Three small mowing blades swing on pins under a plastic disc, so 180,000 pins are needed a year. Depths run down from the top of the disc's boss. The boss is 12 mm across and 7.5 deep, with a moulded hole of 5.92 at its narrowest. The blade is hardened steel 0.6 thick with an eye of 6.3, and it turns between 7.9 and 8.5. Below it a steel retainer plate, 1.5 thick, lies from 8.7 to 10.2; it swings in sideways with a slot 4.3 wide to lock the blade on. With the plate swung away, the blade must slip off over the pin's end. At 3,000 rpm a blade pulls outward with 23 N, and stones hit it much harder. Sap and water reach everything.

The blade's eye rubs on this pin for its whole life, in water and sap, so the pin has to be hard and rustproof: 420 stainless, hardened. At this number it is headed from wire. The 9 mm head rests on the boss and takes any downward pull.

The shank is 6 mm, a press fit in the disc, where a knurl keeps it from turning, and it leaves the blade 0.3 mm of play. It carries the blade less than 1 mm below the boss, so there is little bending.

The retainer needs a groove, 4 mm across at its floor and from 8.6 to 10.35 deep, which gives the plate 0.1 to 0.15 mm on each side. It lies below the blade, so the blade's pull does not pass through the thin neck. It is too deep to roll and is cut on a lathe before hardening. A 1.5 mm land with a chamfered end holds the plate and leads the eye on.

CAD program (build123d, mm):

```python
"""Blade pin, drawn head down: z = 0 is the top of the disc's boss, and z counts the depth below it. The knurl is drawn plain."""

import math
from build123d import *

GROUND = 8  # top of the dock plate, on which the mower stands
CUT_HEIGHTS = (30, 70)
BLADE_Z = GROUND + CUT_HEIGHTS[1]
BLADE_PIN = 6
RETAINER_Z = (76.3, 77.8)
RETAINER_PLAY = 0.1
BLADE_PIN_TOP = BLADE_Z + 8.5
BLADE_PIN_HEAD = (9, 1.5)
BLADE_PIN_GROOVE = (4, BLADE_PIN_TOP - RETAINER_Z[1] - RETAINER_PLAY, BLADE_PIN_TOP - RETAINER_Z[0] + 1.5 * RETAINER_PLAY)
BLADE_PIN_L = BLADE_PIN_GROOVE[2] + 1.5


def outline_edges(corners, inset=0, z=0):
    """Lines and arcs round corners (x, y) or (x, y, radius), moved inward by inset."""
    points = [Vector(c[0], c[1], z) for c in corners]
    hand = math.copysign(1, sum(a.X * b.Y - a.Y * b.X for a, b in zip(points, points[1:] + points[:1])))
    runs = []
    for k, p in enumerate(points):
        u, v = (p - points[k - 1]).normalized(), (points[(k + 1) % len(points)] - p).normalized()
        turn = math.atan2(u.cross(v).Z, u.dot(v))
        p = p + Vector(-u.Y - v.Y, u.X + v.X) * (hand * inset / (1 + u.dot(v)))
        if len(corners[k]) > 2 and corners[k][2]:
            r = max(corners[k][2] - inset * hand * math.copysign(1, turn), 0.3)
            reach = r * math.tan(abs(turn) / 2)
            runs.append([p - u * reach, p + (v - u).normalized() * (r / math.cos(turn / 2) - r), p + v * reach])
        else:
            runs.append([p])
    edges = []
    for run, following in zip(runs, runs[1:] + runs[:1]):
        edges += [Edge.make_three_point_arc(*run)] if len(run) > 1 else []
        edges += [Edge.make_line(run[-1], following[0])] if (run[-1] - following[0]).length > 1e-6 else []
    return edges


def outline(corners, inset=0, z=0):
    return Wire(outline_edges(corners, inset, z))


def turned(profile, degrees=360):
    """A profile (r, z) or (r, z, radius) revolved about z."""
    return Solid.revolve(Face(outline(profile)).transformed(rotate=(90, 0, 0)), degrees, Axis.Z)


d = BLADE_PIN
z0 = 0
z1 = BLADE_PIN_L
head = BLADE_PIN_HEAD
groove = BLADE_PIN_GROOVE

slot = [(d / 2, groove[1]), (groove[0] / 2, groove[1]), (groove[0] / 2, groove[2]), (d / 2, groove[2])] if groove else []
with BuildPart() as pin:
    add(turned([(0, z0 - head[1]), (head[0] / 2, z0 - head[1], 0.4), (head[0] / 2, z0), (d / 2, z0), *slot, (d / 2, z1 - 0.4), (d / 2 - 0.4, z1), (0, z1)]))

result = pin.part
```
